- Base plate of a column that guides one corner of a stack lift and carries its screw jack. Datum: the screw's axis; the column's open side faces +y.
- Column: a channel 400 mm wide in x, from y = -85 to 65, welded on.
- Jack: foot 220 x 140 mm, four M12 screws at x = ±92, y = ±50, reaching 15 mm in.
- The lift's frame passes 210 mm beside the axis on its way into a pit. The pit's corner is there, at y = 70.
- Load: 18 kN down with a full stack. At the last boards only 7 kN, while 1.6 kN pushes the column toward -y, 0.9 m up.
- Concrete floor, 200 mm thick, up to 10 mm out of level.
- 80 a year.

The column wants to tip backward just when little weight holds it down: 1.6 x 0.9 = 1.44 kN m. I run the plate out to y = -200, so the 7 kN resist with 1.4 kN m by themselves. The anchors have only the small rest to hold.

Two M16 anchors go behind the column, at x = ±150, y = -150. In front they would stand about 60 mm from the pit, where concrete breaks out. Across, the plate is 412 mm wide: 6 mm of ledge each side for the column's weld, and 4 mm clear of the passing lift.

It is laser-cut from 20 mm S235, thick enough for the jack's M12 threads. Four M16 jacking bolts, two behind and two in front, level the column; then the gap is grouted. The holes are drilled and tapped after welding, so that the jack stands true to the column.

The model, in CadQuery:

```python
"""Column foot."""

import cadquery as cq

CLEAR = {3: 3.4, 4: 4.5, 5: 5.5, 6: 6.6, 8: 9, 10: 11, 12: 13.5, 16: 17.5, 20: 22}  # ISO 273, medium


def grid(us, vs):
    return [(u, v) for u in us for v in vs]


def both(size):
    return (-size, size)


FLOOR_T = 20  # every plate that lies on the floor
COLUMN_ANCHORS, COLUMN_JACKS = grid(both(150), (-150,)), grid(both(90), (-165,)) + grid(both(150), (75,))
JACK_SCREWS = grid(both(92), both(50))

plate = (
    cq.Workplane("XY")
    .box(412, 300, FLOOR_T)
    .edges("|Z")
    .fillet(10)
    .translate((0, -50, 0))
)

result = (
    plate.faces(">Z")
    .workplane(origin=(0, 0, 0))
    .pushPoints(COLUMN_ANCHORS)
    .hole(CLEAR[16])
    .faces(">Z")
    .workplane(origin=(0, 0, 0))
    .pushPoints(COLUMN_JACKS)
    .hole(16)
    .faces(">Z")
    .workplane(origin=(0, 0, 0))
    .pushPoints(JACK_SCREWS)
    .hole(12)
)
```
